A prosthetic thumb's base is two shells round a small servo. One shell carries the thumb's swing arm; design the other, 150 a year. Positions are (Y outward, Z up) on the split face, from the swing axis and wrist face.

- The finished shell's rim spans Y 14 to 49.8 at Z 31, 14.8 to 52.9 at Z 46, and 19.2 to 54 at Z 59.
- It has 2 mm dowels standing out 4 mm at (48, 38.5) and (20, 53.5), and M1.6 inserts at (49.3, 49.5), (42.6, 25.6), (24.4, 61.2) and (18, 47.5).
- Its arm, 8 mm wide, crosses the split face centrally below Z 42.2, out to Y 20.2.
- The servo, 15 mm wide, rocks about 3° on a 3 mm pin, 12 mm long, at (21, 19.4). Its case is 36.5 mm long and 21.5 mm deep.
- Its rod moves a crank that sits on the thumb's pin between the shells. The crank is 5.4 mm wide, and 8.4 mm at the rod, 12.5 mm inward from the pin. The thumb opens 50° and closes 20°.
- The thumb's sensor wires pass down beside the crank to a silicone grip, 4.1 mm thick and 4 mm long, held between the shells at (42.6, 48.7).
- The thumb hinges on a 2.95 mm pin at (43.5, 66), in a fork 14.5 mm wide inside; up to 250 N, shared by both shells.
- Removable for service.

The shell is curved outside and pocketed inside, so at 150 a year I print it in PA12 powder and ream its bores from the split face. A print can set a hole 0.2 mm out of place, and a reamer alone would follow it. So the dowel holes and the hinge bore are printed 0.5 mm under the finished size that the model shows, then drilled and reamed through the bushes of one jig that serves both shells.

The two halves of the hinge must line up, or the pin binds. So the dowels locate the cover: they slide in reamed 2.05 mm holes, 31.8 mm apart, and the cover lifts off for service once the thumb is off, as the thumb's fork stands over the tongue. The four screws only clamp. Their holes are 2.0 mm, to forgive where the inserts lie, and the heads sink into the skin with their seats 3.2 mm from the split face.

Inside, the pocket leaves the servo 0.2 mm at its side and room to rock, and half of its pin's seat is in this shell. A recess lies at least 0.2 mm clear round the swing arm. At the top, a crowned half tongue reaches 7 mm from the split face, 0.25 mm short of the fork. About 4 mm of it carries the hinge pin, and half of the 250 N presses there with about 11 MPa.

The part in CadQuery (millimetres):

```python
"""Thumb cover."""

import math
import cadquery as cq

GAP = 0.25  # a side, between printed faces that move
SLIDE = 0.3  # a side, in a printed track
SEAT = 0.2  # a side, round what lies in a printed pocket
LEAD_IN = 0.3
HINGE_D = 3.0  # reamed bore of the main hinges
DOWEL_RUN = 2.05
CAP_SCREWS = {1.6: (3.0, 1.5, 1.8), 2: (3.8, 1.5, 2.2), 2.5: (4.5, 2.0, 2.9)}  # ISO 4762: head, key, clearance hole
COARSE_HOLES = {1.6: 2.0, 2: 2.4, 2.5: 3.1}  # ISO 273 coarse, but medium for M2, where dowels or pegs locate one print on another
SERVO_L, SERVO_W, SERVO_DEPTH = 36.5, 15.0, 21.5
SERVO_NOSE = 10.0
SERVO_MOTOR_L, SERVO_MOTOR_DEPTH = 23.0, 13.5
SERVO_FLANGE_REACH = 3.5
SERVO_EYE, SERVO_EYE_W, SERVO_EYE_PIN_L, SERVO_EYE_SEAT = 2.7, 3.0, 12, 3.1  # the thumb's unit hangs on an eye under its case
SERVO_BACK = SERVO_DEPTH - SERVO_NOSE / 2
SERVO_LEAD_Y = 13.0
ROD_W = 5.2
LINK_W = 5.4
EYE_R = 2.4
SLOT_W = LINK_W + 2 * GAP
WIRE_HOLE_D = 4.0  # seat of the wires' grip, half in each shell
GRIP_L = 4.0
WINDOW_TOP = 42.4
BEVEL_Z = 27.0  # apex of the bevel gears that turn the swing arm
GEAR_BACK = 10.0
LOCATING_DOWEL_L = 8
GEAR_FOOT = BEVEL_Z - GEAR_BACK
CARRIER_W = 8.0
CARRIER_END = 15.2
ROOT_END = 20.2
THUMB_PIVOT = (43.5, 66.0)
THUMB_RANGE = [-50, 20]  # open, it takes in a drinks can
THUMB_ROD_PIN, THUMB_SERVO_EYE = (-12.5, 0.0), (-22.5, -46.6)  # from the pivot; the servo swings on its eye, so its rod takes no side load
THUMB_FORK_W = 8.4
THUMB_FORK_ROOT = 7.0
THUMB_TONGUE_W, THUMB_TONGUE_R, THUMB_CROWN_R, THUMB_CHEEK_R, THUMB_RECESS_R = 14.0, 10.2, 13.1, 10.0, 14.0
THUMB_BACK_EDGE = 12
THUMB_SCREWS = [(49.3, 49.5), (42.6, 25.6), (24.4, 61.2), (18.0, 47.5)]
THUMB_SCREW_SEAT = 3.2
SHELL_DOWELS = [(48.0, 38.5), (20.0, 53.5)]  # bring the two halves of the hinge bore into line
THUMB_HEEL_ROWS = [(12.7, -6.5, 6.5, 17.5, 31, 2.6, 2.4), (14, -8.3, 8.3, 15.3, 37, 2.7, 2.5), (17, -10.2, 10.2, 14, 42.5, 2.8, 2.7), (20.5, -11.3, 11.3, 13.8, 46, 2.8, 2.8)]
THUMB_BASE_ROWS = [THUMB_HEEL_ROWS[-1], (31, -11.6, 11.6, 14, 49.8, 2.7, 2.85), (39, -11.8, 11.8, 14.2, 51.7, 2.6, 2.9), (46, -11.8, 11.8, 14.8, 52.9, 2.6, 3),
                   (54, -11.4, 11.4, 16.5, 53.8, 2.6, 3), (59, -11, 11, 19.2, 54, 2.5, 2.8), (64, -10.6, 10.6, 24.2, 54, 2.4, 2.6), (69, -10, 10, 31, 53, 2.6, 2.6), (78, -9.5, 9.5, 34, 52, 2.6, 2.6)]


def turned(point, angle):
    """A (y, z) point turned about X."""
    c, s = math.cos(math.radians(angle)), math.sin(math.radians(angle))
    return point[0] * c - point[1] * s, point[0] * s + point[1] * c


def even(rows, count):
    """Rows at even steps, on curves that pass through the given ones and never overshoot them."""
    steps = [math.hypot(b[0] - a[0], max(abs(v - u) for u, v in zip(a[1:5], b[1:5]))) for a, b in zip(rows, rows[1:])]
    rates = [[(v - u) / h for u, v in zip(a, b)] for a, b, h in zip(rows, rows[1:], steps)]
    slopes = [rates[0], *([2 * p * q / (p + q) if p * q > 0 else 0 for p, q in zip(a, b)] for a, b in zip(rates, rates[1:])), rates[-1]]
    out = [rows[0]]
    for i in range(1, count - 1):
        s, k = i * sum(steps) / (count - 1), 0
        while k < len(steps) - 1 and s > steps[k]:
            s, k = s - steps[k], k + 1
        t, h = s / steps[k], steps[k]
        out.append([(1 + 2 * t) * (1 - t) ** 2 * a + t * (1 - t) ** 2 * h * p + t * t * (3 - 2 * t) * b + t * t * (t - 1) * h * q
                    for a, b, p, q in zip(rows[k], rows[k + 1], slopes[k], slopes[k + 1])])
    return out + [rows[-1]]


def oval(z, x0, x1, y0, y1, front, back, count=24):
    """A section between an ellipse and a rectangle."""
    points = []
    for k in range(count):
        c, s = -math.cos(2 * math.pi * k / count), -math.sin(2 * math.pi * k / count)
        n = front if s < 0 else back
        r = (abs(c) ** n + abs(s) ** n) ** (-1 / n)
        points.append(cq.Vector((x0 + x1 + (x1 - x0) * r * c) / 2, (y0 + y1 + (y1 - y0) * r * s) / 2, z))
    return cq.Wire.assembleEdges([cq.Edge.makeSpline(points, periodic=True, parameters=list(range(count + 1)))])


def skin(rows, count):
    return cq.Solid.makeLoft([oval(*row) for row in even(rows, count)])


def block(x, y, z):
    """A box between pairs of limits."""
    middle = (sum(x) / 2, sum(y) / 2, sum(z) / 2)
    return cq.Workplane("XY", origin=middle).box(x[1] - x[0], y[1] - y[0], z[1] - z[0])


def centred(width):
    return -width / 2, width / 2


def servo_room(end_play=0.0):
    """The pocket for a linear servo."""
    bottom, half = -SERVO_L - end_play, SERVO_NOSE / 2 + SEAT
    nose = block(centred(2 * half), (-half, half + SERVO_FLANGE_REACH), (bottom, end_play)).edges("|Z").edges("<Y").fillet(2)
    motor = block(centred(SERVO_W + 2 * SEAT), (SERVO_BACK - SERVO_MOTOR_DEPTH - SEAT, SERVO_BACK + SEAT), (bottom, SERVO_MOTOR_L - SERVO_L + SEAT + end_play))
    return nose.union(motor)


y, z = THUMB_PIVOT
HINGE = (0, y, z)

# The thumb servo's nose: it points from its eye to the crank.
servo_lean = math.degrees(math.atan2(THUMB_SERVO_EYE[0] - THUMB_ROD_PIN[0], THUMB_ROD_PIN[1] - THUMB_SERVO_EYE[1]))
THUMB_SERVO = (cq.Location(cq.Vector(0, y + THUMB_SERVO_EYE[0], z + THUMB_SERVO_EYE[1]), cq.Vector(1, 0, 0), servo_lean)
               * cq.Location(cq.Vector(0, 0, SERVO_EYE + SERVO_L)))
BASE_GRIP = THUMB_SERVO * cq.Location(cq.Vector(0, 15, -6))

# Both shells as one body
base = cq.Workplane(obj=skin(THUMB_BASE_ROWS, 18)).union(cq.Workplane(obj=skin(THUMB_HEEL_ROWS, 8)))

# side view, with the shoulder behind the hinge
out, down = turned((30, 0), THUMB_BACK_EDGE + THUMB_RANGE[0] - 1)
base = base.intersect(
    cq.Workplane("YZ")
    .polyline([(0, 0), (y + out, 0), (y + out, z + down), (y, z), (y - 8, z + 3), (0, z + 3)])
    .close()
    .extrude(15, both=True)
)

# recess for the phalanx's cheek
cheek = cq.Workplane("YZ", origin=(THUMB_TONGUE_W / 2, y, z))
chord = math.sqrt(THUMB_RECESS_R**2 - 8.4**2)
base = (
    base.cut(cheek.moveTo(8.4, chord).threePointArc((-THUMB_RECESS_R, 0), (8.4, -chord)).close().extrude(8))
    .cut(cheek.circle(THUMB_CHEEK_R + 0.4).extrude(8))
    .cut(cheek.polyline([(-20, 3), (-12, -4), (12, -1.5), (12, 15), (-20, 15)]).close().extrude(8))
)

# The base's crowned tongue, over which the phalanx's back slides as the thumb opens
half = THUMB_TONGUE_W / 2
base = base.union(
    cq.Workplane("XZ", origin=HINGE)
    .moveTo(-half, THUMB_TONGUE_R)
    .threePointArc((0, THUMB_CROWN_R), (half, THUMB_TONGUE_R))
    .lineTo(half, 0)
    .lineTo(-half, 0)
    .close()
    .revolve(360, (0, 0, 0), (1, 0, 0))
)

eye = -SERVO_L - SERVO_EYE
for lean in (-2.8, 0.6):  # the servo's swing
    swing = cq.Location(cq.Vector(0, 0, eye), cq.Vector(1, 0, 0), lean) * cq.Location(cq.Vector(0, 0, -eye))
    base = base.cut(servo_room(0.4).val().moved(THUMB_SERVO * swing))

for room in (
    block(centred(ROD_W + 1.2), (-ROD_W / 2 - 0.6, 6), (-1, 8)),  # the rod
    block(centred(SERVO_EYE_W + 2 * SEAT), centred(2 * SERVO_EYE + 1), (eye - SERVO_EYE - 0.5, -SERVO_L + 1)),
    block(centred(SERVO_W - 1), (6, SERVO_BACK + 1.5), (-14, -6)),  # room for the wires' slack
    cq.Workplane("YZ", origin=(0, 0, eye)).circle(SERVO_EYE_SEAT / 2).extrude(SERVO_EYE_PIN_L / 2 + SEAT, both=True),
    block((-5.5, 2.5), (3, SERVO_LEAD_Y - 2), (-SERVO_L - 3.4, -SERVO_L + 1)),  # under the servo's lead
    block(centred(5), (6, SERVO_LEAD_Y + 1), (-SERVO_L - 3.4, -SERVO_L + 1)),
):
    base = base.cut(room.val().moved(THUMB_SERVO))

# slot for the link and the sensor wires
base = base.cut(
    cq.Workplane("YZ", origin=HINGE)
    .polyline([(-14, -3), (-5, -18), (1, -20), (7.5, -6), (10.4, 0), (10.4, 5), (20, 15), (-16, 15), (-15.6, 0)])
    .close()
    .extrude(SLOT_W / 2, both=True)
)

# wider where the crank's fork swings
sector = (
    cq.Workplane("YZ", origin=HINGE)
    .polyline([(0, 0), (0, 20), (-20, 20), turned((-20, 0), THUMB_RANGE[1] + 20)])
    .close()
    .extrude(THUMB_FORK_W, both=True)
)
base = base.cut(
    cq.Workplane("YZ", origin=HINGE)
    .circle(EYE_R + SLIDE - THUMB_ROD_PIN[0])
    .circle(THUMB_FORK_ROOT - SLIDE)
    .extrude(THUMB_FORK_W / 2 + SLIDE, both=True)
    .intersect(sector)
)

# A web across the slot, bored for a wire grip
web = block(centred(SLOT_W + 1), (-3.2, 7), centred(GRIP_L))
wire_hole = cq.Workplane("XY").circle(WIRE_HOLE_D / 2).extrude((GRIP_L + 1) / 2, both=True)
base = base.union(cq.Workplane(obj=web.val().moved(BASE_GRIP))).cut(wire_hole.val().moved(BASE_GRIP))

# The cover is the half on the +X side
cover = base.intersect(block((0, 20), (0, 80), (0, 90)))

# hinge bore, with a lead-in and a spot face for the end of the pin
cover = cover.cut(
    cq.Workplane("XZ", origin=HINGE)
    .polyline([
        (-1, 0),
        (-1, HINGE_D / 2),
        (half - LEAD_IN, HINGE_D / 2),
        (half, HINGE_D / 2 + LEAD_IN),
        (half, (HINGE_D + 1) / 2),
        (half + 6, (HINGE_D + 1) / 2),
        (half + 6, 0),
    ])
    .close()
    .revolve(360, (0, 0, 0), (1, 0, 0))
)

# lies round the swing arm and its root
end = CARRIER_END + SEAT
cover = cover.cut(
    cq.Workplane("YZ")
    .polyline([(0, 0), (end, 0), (end, GEAR_FOOT), (ROOT_END + 2 * GAP, WINDOW_TOP), (0, WINDOW_TOP)])
    .close()
    .extrude(CARRIER_W / 2 + SEAT, both=True)
)

# it slides onto the carrier's dowels
cover = cover.cut(cq.Workplane("YZ").pushPoints(SHELL_DOWELS).circle(DOWEL_RUN / 2).extrude((LOCATING_DOWEL_L + 1) / 2, both=True))

# Counterbores and clearance holes for the cap screws
screw = 1.6
head, hole = CAP_SCREWS[screw][0], COARSE_HOLES[screw]
seats = cq.Workplane("YZ", origin=(THUMB_SCREW_SEAT, 0, 0))
cover = (
    cover.cut(seats.pushPoints(THUMB_SCREWS).circle(head / 2 + max(SEAT, (hole - screw) / 2)).extrude(12))
    .cut(seats.pushPoints(THUMB_SCREWS).circle(hole / 2).extrude(-8))
)

result = cover
```
